Liquid refrigerant runs by gravity out of two condenser coils and must be led along a level line to a drain tee. Positions are from the tee's centre, along the line.

- Tee: brazing socket of 76.1 mm bore, its mouth at 65 mm, 20 mm deep.
- Two copper pipes of 28 × 1.5 mm come down from the coils at 1,399.8 and 1,675.5 mm, and are brazed in from above.
- The far end is closed by a brazed plug 12 mm deep, which must not cover a branch.
- Screw tips of the frame stand at 1,710 mm.
- Flow: 1.5 l/s in all. The loss must stay within a few millimetres of liquid, or the coils back up.
- Pressure: up to 24 bar.
- The machine stands in the open. 120 of these are made a year.

Gravity alone drives this flow, so the bore matters most. A copper tube of 76 × 5 mm fits the tee's socket and has a 66 mm bore. The liquid moves at 1,500,000 / 3,421 = 0.44 m/s, and friction over the whole length costs about 50 Pa, or 5 mm of liquid.

The tube is sawn to 1,660 mm. One end reaches the bottom of the tee's socket. The other is at 1,705 mm, 5 mm before the screw tips and 15 mm beyond the last branch hole, so the 12 mm plug fits between.

The two branches are 28.1 mm holes, drilled through the top wall only. The 5 mm wall is for them: it gives each braze a lap of more than three times the branch's 1.5 mm, and keeps metal round the hole. Elsewhere it carries only 2.4 × 76 / 10 = 18 MPa.

The model, in CadQuery:

```python
"""Liquid manifold, along y with z up. The tee's centre is at y = 590; the brief's positions count from there toward -y."""

from math import cos, radians, sin
import cadquery as cq

TUBE_PITCH = 31.75
ROW = 27.5
COURSES = 44
COIL_HIGH = COURSES * TUBE_PITCH
OUTER_Y, INNER_FOOT_Y, LEAN = 1058, 835, 32
HEADER_END = 670
LIQUID_HEADER_D = 28
MANIFOLD_D, MANIFOLD_WALL = 76, 5  # the thick walls reinforce the branches, and give their brazes a lap of three walls
LIQUID_MANIFOLD_END = 1115
TEE_REACH = 65
BRAZE_PLAY = 0.1
RECEIVER_PORT_Y = (370, 590)
SOCKET = 20


def liquid_header_ys(side):
    """Where the headers of the leaning and the upright coil on this side come down."""
    lean = radians(LEAN)
    lean_y = INNER_FOOT_Y - COIL_HIGH / 2 * sin(lean)
    leaning = lean_y + (HEADER_END + 25) * sin(lean) - ROW * cos(lean)
    return [side * leaning, side * (OUTER_Y + ROW)]


def manifold_tube(ends, ports, port_d):
    tube = (
        cq.Workplane("XZ", origin=(0, ends[1], 0))
        .circle(MANIFOLD_D / 2)
        .circle(MANIFOLD_D / 2 - MANIFOLD_WALL)
        .extrude(ends[1] - ends[0])
    )
    holes = (
        cq.Workplane("XY")
        .pushPoints([(0, y) for y in ports])
        .circle((port_d + BRAZE_PLAY) / 2)
        .extrude(MANIFOLD_D)
    )
    return tube.cut(holes)


def liquid_manifold_ends(side):
    """In front of (-1) or behind (1) the drain's tee."""
    return sorted((RECEIVER_PORT_Y[1] + side * (TEE_REACH - SOCKET), side * LIQUID_MANIFOLD_END))


side = -1

result = manifold_tube(liquid_manifold_ends(side), liquid_header_ys(side), LIQUID_HEADER_D)
```
